- Keeps the cables in a robot's hollow forearm axis off parts that spin round them at up to 2750 rpm.
- It turns with the forearm, and is held at its front end only.
- Datum: the shoulder in the forearm's sleeve, z = 0, counting rearward.
- Socket: 35.1 bore, from z = 0 to 9.
- Next, on the same axis: the reducer, bore 36; then a spinning sleeve, 37 at its narrowest, which ends at z = 148.
- A fixed rubber grommet starts at z = 154.5.
- Inside: a 20 mm torch cable with leads of up to 5 mm round it, which slide and twist. The torch cable is pushed in from the rear.
- 200 pieces yearly.

The cables need 20 + 2 x 5 = 30 mm, and the reducer leaves 36. A tube of 35 x 1 mm fits between them: 3 mm of play for the cables inside, and 0.5 mm of air to the reducer. A thicker wall would come straight out of the cables' room.

Drawn 6061 tube comes with both diameters as needed, so only the ends are worked: faced to 149 mm and chamfered. That length reaches 1 mm past the spinning sleeve, so no cable can touch its edge, and stays 5.5 mm short of the grommet.

The rear bore has a 0.5 mm chamfer, where the torch cable is pushed in and the leads rub. The front has one outside, to enter the socket. The 0.1 mm of play there leaves room for adhesive. Aluminium is light enough to hang from a 9 mm socket.

The part in OpenSCAD (millimetres):

```openscad
// Forearm liner. Bonded into the J4 output against its shoulder, it keeps the cables off the spinning input. Here z counts forward: the shoulder lies at z = 212, and the rear end at 63.

$fn = 96;

LEAD_IN = 0.5;  // chamfer of every seat and spigot
LINER_D = 35;
LINER_BORE = 33;
LINER_FROM = 63;
LINER_TO = 212;

module forearm_liner() {
    r = LINER_D / 2;
    bore = LINER_BORE / 2;

    // Outside from the front, and inside from the rear.
    rotate_extrude()
        polygon([
            [r - LEAD_IN, LINER_TO],
            [r, LINER_TO - LEAD_IN],
            [r, LINER_FROM],
            [bore + LEAD_IN, LINER_FROM],
            [bore, LINER_FROM + LEAD_IN],
            [bore, LINER_TO]
        ]);
}

forearm_liner();
```
